- Holds one end of a wire rope vibration isolator at a slant, between a robot's lid and the camera plate above it. The same piece serves at both ends, upside down at the top.
- Datum: the plate that it stands on.
- Isolator: its end bar has a flat face, 28 mm up the slope and 31 mm across, leaning at 45 degrees. The face's centre is 20.5 mm above the plate. One M5 thread in the centre, 9 mm deep, square to the face.
- Plate: 3.4 mm thick, with two countersunk M4 × 12 screws through it, 20 mm apart across the slope. Their line is 2 mm from the point below the bar's centre, toward the high side.
- Load: 74 N at rest, 185 N over bumps and about 340 N when the robot hits a wall, in any direction.
- Outdoors and in wet tunnels.
- 800 a year.

A solid block is the simplest way to hold a 45 degree face true. I mill it from 6061-T6, 20 mm deep and 31 mm wide, and black anodise it. It rises from 10.5 mm at the toe to 29.8 mm at the back, where a 0.5 mm radius takes off the sharp edge. That leaves 27.1 mm of flat slope. The bar's upper edge overhangs it by about 1 mm, which does no harm, as the screw clamps the bar at its centre.

The M5 screw goes through a 5.5 mm hole, square to the slope. A 9.5 mm counterbore from the back leaves 8 mm under its head, so an M5 × 16 screw reaches 8 mm into the bar's 9 mm thread. Once the block stands on its plate, a key can't reach that screw, so the isolator is bolted on first.

Two M4 threads, 10 mm deep, enter the base 8 mm from the back, where the block is over 22 mm high. They clear the counterbore by about 3 mm on each side.

The model, in CadQuery:

```python
"""Isolator wedge, drawn on its side: X runs from its back toward its toe, Y up from the plate, Z across the slope from the middle."""

from math import cos, radians, sin, tan
import cadquery as cq

PITCH = {3: 0.5, 4: 0.7, 5: 0.8}
CLEARANCE = {3: 3.4, 4: 4.5, 5: 5.5}
DRILL_POINT = 140
BOTH = (1, -1)
THREAD_DEPTH = 10
ISOLATOR_LEAN = 45
WEDGE_W, WEDGE_L, WEDGE_TOE, WEDGE_SCREW_SPAN, WEDGE_SCREW_IN = 31, 20, 10.5, 20, 8
WEDGE_H = WEDGE_TOE + WEDGE_L * tan(radians(ISOLATOR_LEAN))
WEDGE_MID = (WEDGE_TOE + WEDGE_H) / 2


def polar(r, angle):
    return r * cos(radians(angle)), r * sin(radians(angle))


def tapped(at, size, depth=THREAD_DEPTH):
    """Cutter for a tapped hole that runs up Y. Threads stand at their major diameter."""
    pitch = PITCH[size]
    r = (size - pitch) / 2
    drilled = depth + 2 * pitch
    profile = [
        (0, 0),
        (size / 2, 0),
        (size / 2, depth),
        (r, depth),
        (r, drilled),
        (0, drilled + r / tan(radians(DRILL_POINT / 2))),
    ]
    return cq.Workplane("XY", origin=at).polyline(profile).close().revolve(360, (0, 0, 0), (0, 1, 0))


WEDGE_OUTLINE = [(0, 0), (WEDGE_L, 0), (WEDGE_L, WEDGE_TOE), (0, WEDGE_H)]
WEDGE_AXIS = (*polar(1, 90 - ISOLATOR_LEAN), 0)
WEDGE_FACE = (WEDGE_L / 2, WEDGE_MID, 0)
WEDGE_GRIP, WEDGE_HEAD_BORE = 8, 9.5

wedge = (
    cq.Workplane("XY")
    .polyline(WEDGE_OUTLINE)
    .close()
    .extrude(WEDGE_W / 2, both=True)
    .edges(">Y")
    .fillet(0.5)
)

slope = cq.Workplane(cq.Plane(origin=WEDGE_FACE, xDir=(0, 0, 1), normal=tuple(-v for v in WEDGE_AXIS)))
head_bore = slope.workplane(offset=WEDGE_GRIP).circle(WEDGE_HEAD_BORE / 2).extrude(WEDGE_L)
screw_hole = slope.circle(CLEARANCE[5] / 2).extrude(WEDGE_GRIP + 0.5)
wedge = wedge.cut(head_bore).cut(screw_hole)

for s in BOTH:
    wedge = wedge.cut(tapped((WEDGE_SCREW_IN, 0, s * WEDGE_SCREW_SPAN / 2), 4))

result = wedge
```
